At the root of a robot's curved forearm, an opening over the joint's screws needs a lid that lies flush in the curve. Measured from the joint axis and the root face, the curve runs through X −30, Z 67; 0, 75; 22, 85; 37, 99; and 49, 120, and it is slightly crowned across Y: the same curve lies 1.2 mm lower and 1.2 mm further toward +X at Y ±38.5, and 4 mm each way at Y ±70. The recess is 96 mm across. Its flat floor crosses the axis at Z 65.5 and rises 10° toward +X. The opening in the floor runs parallel to the axis and is 84 mm across, less an upright lug, 10 mm wide, for each of the lid's two screws.

On the floor lies a foam ring, 87 to 95.4 mm across, that seals at 2 mm. Two M3 threads, 7 mm deep and square to the floor, stand at Y ±38.5, 1 mm from the centre toward −X. Hands will push on the lid; IP54; 500 a year.

The face has to follow a curve while the rim stays flat on its seal, so the skirt's height varies, from about 4 mm at the nose to 30 mm by the beam. That is a shape for moulding, in PC-ABS with 2.5 mm walls. It is 95 mm across, leaving 0.5 mm all round, with 1° of draft above a 3 mm upright foot.

The wide face would give under a hand, so two ribs run beneath it, 44 mm apart and 9 mm deep. They thin downward with their draft and meet the face 1.3 to 1.5 mm thick, 53 to 61% of the wall, to keep sink marks off it. Toward the nose they hang through the opening, 3 mm clear of its edge.

Two tubes reach 2 mm below the rim and stop on the metal, so the screws cannot crush the foam. Only about 5.5 mm of height is left at the screws. Button heads on seats 3 mm up end at 4.65 mm; socket cap heads would stand out. The screw holes open inside the foam ring, so for IP54 the screws must be sealing screws, with an O-ring under the head.

The model, in FreeCAD:

```python
"""Forearm root cover. Its face follows the forearm's curve, and its skirt stands on the flat gasket; two ribs stiffen it, and two screw bosses stop on the lugs.
The origin is the centre of the rim, 2 mm above the recess's floor; Z stands square to that floor, and X rises with it toward the beam."""

import math
import FreeCAD as App
import Part
from FreeCAD import Vector


COVER_WALL = 2.5
COVER_FILLET = COVER_WALL / 2  # where two walls meet inside a cover
DRAFT = 1
FOREARM_HOLLOW = [(-75, 58), (-30, 67), (0, 75), (22, 85), (37, 99), (49, 120), (59, 155), (66, 200), (71, 255), (74, 320), (73, 360), (67, 392), (63, 424), (63, 450)]  # x, z of its inner face
FOREARM_CROWN = 4
ELBOW = dict(cap=dict(d=95, screws=38.5))
CAP_BAND = 3  # the foot of a cover's skirt is upright, for the gate; it lies down in the recess
CAP_ENGAGED = 5
ROOT_SEAT = dict(z=65.5, tilt=10, screws_x=-1, length=10)
ROOT_RIBS = dict(apart=44, length=64, depth=9, t=1.6)
LINK_GASKET = dict(t=2)  # closed-cell foam, squeezed by a third
CLEARANCE = {2: 2.4, 2.5: 2.9, 3: 3.4, 4: 4.5, 6: 6.6}


def half_section(profile):
    points = [Vector(r, 0, z) for r, z in profile]
    return Part.Face(Part.makePolygon(points + points[:1]))


def spline(points):
    curve = Part.BSplineCurve()
    curve.interpolate(points)
    return curve.toShape()


def forearm_hollow(inset=0.0):
    """The room on the inner side of the forearm's curve; its face is slightly crowned."""
    line = spline([Vector(x, 0, z) for x, z in FOREARM_HOLLOW])
    points = []
    for k in range(31):
        u = line.getParameterByLength(line.Length * k / 30)
        points.append(line.valueAt(u) + line.tangentAt(u).cross(Vector(0, -1, 0)) * inset)
    corner = Vector(points[0].x, 0, points[-1].z)
    outline = Part.Wire([spline(points), Part.makeLine(points[-1], corner), Part.makeLine(corner, points[0])])
    return Part.makeLoft([outline.translated(Vector(FOREARM_CROWN * k * k, 70 * k, -FOREARM_CROWN * k * k)) for k in (-1, 0, 1)], True)


ROOT_SEAT_AT = App.Placement(Vector(0, 0, ROOT_SEAT["z"]), App.Rotation(Vector(0, 1, 0), -ROOT_SEAT["tilt"]))
ROOT_COVER_AT = ROOT_SEAT_AT * App.Placement(Vector(0, 0, LINK_GASKET["t"]), App.Rotation())
ROOT_RECESS = 35  # more than the recess's depth at its deepest, beside the beam


def root_holes():
    """Set back, so that the slanted threads lie in the middle of the upright lugs."""
    screws = ELBOW["cap"]["screws"]
    return [(ROOT_SEAT["screws_x"], y) for y in (screws, -screws)]


def skirt_section(r, height, draft, band):
    """Half a round cover, or the room in it; the outside has an upright band under its draft."""
    foot = [(r, 0), (r, CAP_BAND)] if band else [(r, 0)]
    return half_section([(0, 0), *foot, (r - height * math.tan(math.radians(draft)), height), (0, height)])


def cap_screw_seat(cap):
    return cap["length"] - CAP_ENGAGED - LINK_GASKET["t"]


def cap_tubes(points, seat, top, radius):
    """The tubes that carry the screws' force down to the link's lugs, and their holes."""
    hole, foot = CLEARANCE[3] / 2, LINK_GASKET["t"]
    feet = [Vector(x, y, -foot) for x, y in points]
    return [Part.makeCone(radius, radius + 0.2, top + foot, at) for at in feet], [Part.makeCone(hole + 0.2, hole, seat + foot, at) for at in feet]


def over_root_cover(inset):
    """All that lies over the cover's face, from inset below it."""
    return forearm_hollow(inset).transformed(ROOT_COVER_AT.inverse().toMatrix())


def root_cover_body(inset=0.0):
    section = skirt_section(ELBOW["cap"]["d"] / 2 - inset, ROOT_RECESS, DRAFT, band=not inset)
    section.rotate(Vector(0, 0, 0), Vector(0, 0, 1), 200)
    body = section.revolve(Vector(0, 0, 0), Vector(0, 0, 1), 360)
    return body.cut(over_root_cover(inset))


def root_cover_room():
    room = root_cover_body(COVER_WALL)
    ceiling = max(room.Faces, key=lambda face: face.Area)
    return room.makeFillet(COVER_FILLET, ceiling.Edges)


def rectangle(length, width, y, z):
    a, b = length / 2, width / 2
    return Part.makePolygon([Vector(-a, y - b, z), Vector(a, y - b, z), Vector(a, y + b, z), Vector(-a, y + b, z), Vector(-a, y - b, z)])


def root_cover_ribs():
    r = ROOT_RIBS
    taper = 2 * ROOT_RECESS * math.tan(math.radians(0.5))
    below = over_root_cover(COVER_WALL + r["depth"])
    above = over_root_cover(COVER_WALL / 2)
    ribs = []
    for y in (-r["apart"] / 2, r["apart"] / 2):
        rib = Part.makeLoft([rectangle(r["length"], r["t"], y, ROOT_RECESS / 2),
                             rectangle(r["length"] - taper, r["t"] - taper, y, -ROOT_RECESS / 2)], True, True)
        ribs += rib.common(below).cut(above).Solids
    return ribs


def root_cover_tubes():
    return cap_tubes(root_holes(), cap_screw_seat(ROOT_SEAT), cap_screw_seat(ROOT_SEAT) + 1.3, 4)


def root_cover_pockets():
    return [Part.makeCone(3.05, 3.15, 5, Vector(x, y, cap_screw_seat(ROOT_SEAT))) for x, y in root_holes()]


tubes, holes = root_cover_tubes()
cover = root_cover_body().cut(root_cover_room())
cover = cover.fuse([*root_cover_ribs(), *tubes]).removeSplitter()
cover = cover.cut(root_cover_pockets())
cover = cover.cut(holes)

result = cover
Part.show(result)
```
